- Carries the right wheel of a trailed harvester under its frame. One a year.
- Datum: the wheel's axis, 455 mm above the ground.
- The frame beam above is 127 mm square; its underside lies 274 mm over the datum.
- The axle sits in a tube 88.9 mm in diameter on the datum. Two plates, 127 mm apart and reaching 200 mm up, hold this tube and must be joined to the leg.
- The tyre's middle is 235 mm outside the leg's middle.
- Loads: 20 kN upward at the tyre, and 6 kN sideways at the ground on rough tracks.
- Mud, water and stones.

The wheel stands beside the leg, so bending rules. The upright load gives 20 kN × 235 mm = 4.7 kN m. The side load, 729 mm below the frame beam, adds up to 4.4 kN m at the top. On 127 mm square tube with a 6.35 mm wall, both together give about 82 MPa, plus 7 MPa of compression. That leaves S355 a wide margin for potholes and for the welds.

The tube is as wide as the beam above, so the walls line up and carry the load straight through. It also fills the 127 mm between the two axle plates.

I saw it 214 mm long. Its lower end stops 60 mm above the axle, which leaves 15 mm over the axle's tube for a welding torch, while the plates still overlap the leg by 140 mm. Both ends are square, and it needs no holes.

CAD program (CadQuery, mm):

```python
"""Right wheel leg. z = 0 is its lower end, 60 above the wheel's axis; z points up."""

import cadquery as cq

T6 = 6.35
SQ127 = 127
DEEP89 = 304.8
DECK = 1034
BELT_SEAT = DECK - DEEP89 + SQ127  # top of the frame beam above this leg
TYRE_R = 455

length = BELT_SEAT - SQ127 - (TYRE_R + 60)

bore = (
    cq.Workplane("XY")
    .rect(SQ127 - 2 * T6, SQ127 - 2 * T6)
    .extrude(length)
    .edges("|Z")
    .fillet(T6)
)

result = (
    cq.Workplane("XY")
    .rect(SQ127, SQ127)
    .extrude(length)
    .edges("|Z")
    .fillet(2 * T6)
    .cut(bore)
)
```
